A laboratory instrument keeps its touch-screen stylus in a hole in the front panel. Something in there must grip the stylus, or it slides out when the instrument is carried.
- The stylus is a smooth acetal rod, 5 mm across and about 3 g. It slides in lengthwise, level.
- It passes 1.0 mm from the panel's flat inner face, which is the place for this part.
- Two guides on that face leave 13.8 mm between them along the stylus.
- A gloved hand draws the stylus with 2 N or less, many times a day.
- Room temperature, 15 to 35 °C.
- 3,000 a year.

The stylus weighs only 0.03 N, so light friction holds it, and a soft pad gives that without a spring or a catch.

The pad is self-adhesive, closed-cell foam, 1.5 mm thick. The gap beside the stylus is 1.0 mm, so the rod presses about 0.5 mm into it. A pad of 1.0 mm would barely touch.

It is 12 mm long, which leaves about 0.9 mm to the guide at each end. At that depth a 5 mm rod touches a strip 2 x √(2.5² - 2.0²) = 3 mm wide. The pad is 10 mm high, so it also has 3.5 mm above and below the strip to stick by and to allow for crooked placing. The drawing force depends on the foam and is to be tested against the 2 N.

A steel-rule die cuts the plain outline from sheet. The corners have a radius of 1 mm.

The part in OpenSCAD (millimetres):

```openscad
// Stylus pad. Holds the stylus by friction

$fn = 96;

STYLUS_PAD = [12, 10, 1.5];
corner_radius = 1;

module oblong(w, h, r) {
    offset(r = r)
        square([w - 2 * r, h - 2 * r], center = true);
}

linear_extrude(height = STYLUS_PAD[2])
    oblong(STYLUS_PAD[0], STYLUS_PAD[1], corner_radius);
```
